Please design the foot for a whip aerial on a small radio-controlled vehicle. The aerial is a live steel wire, 1 mm thick and 385 mm long. It stands upright on an aluminium deck 1 mm thick, in a 4.2 mm hole, and must not touch the metal. Its lower end has to come out 8 mm below the deck's top, with a little bare wire for the lead. Above the deck there is free space all round for 8 mm and no limit on height. Twigs and sleeves bend the wire over; take 0.2 N sideways at its tip. It lives outdoors in frost. 25 a year.

The foot must insulate, so it is plastic: ABS bar, turned from both ends, with a 1.1 mm hole right through for the wire.

An M4 thread, 6 mm long, passes the deck and takes a nut below. It sleeves the wire inside the metal hole, and 2 mm of wire still come out underneath for the lead. Above, a 7 mm flange bears on the deck. With 0.2 N at the tip, 377 mm up, the moment is 75 N mm, so the nut must hold the flange down with about 22 N, which a plastic thread can do.

From the flange a cone rises to 16 mm and narrows to 3 mm. It supports the wire over 22 mm in all and gets more flexible toward the top, so the wire does not bend sharply at one edge. The wire is bonded in.

The part in FreeCAD (millimetres):

```python
"""Aerial socket."""

import FreeCAD as App
import Part
from FreeCAD import Vector

AERIAL_D = 1


def half_section(points):
    """The face of a turned piece, as (radius, z)."""
    corners = [Vector(r, 0, z) for r, z in points]
    return Part.Face(Part.makePolygon(corners + corners[:1]))


def stud_end(d, length):
    """A thread below z = 0, with its chamfer and relief."""
    root = d * 0.36
    return [(0, -length), (root, -length), (d / 2, -length + d * 0.14), (d / 2, -1.2), (root, -1.2), (root, 0)]


AERIAL_BORE = AERIAL_D + 0.1
AERIAL_SOCKET = [(AERIAL_BORE / 2, -6), *stud_end(4, 6)[1:], (3.5, 0), (3.5, 3), (1.5, 16), (AERIAL_BORE / 2, 16)]

result = half_section(AERIAL_SOCKET).revolve(Vector(0, 0, 0), Vector(0, 0, 1), 360)
Part.show(result)
```
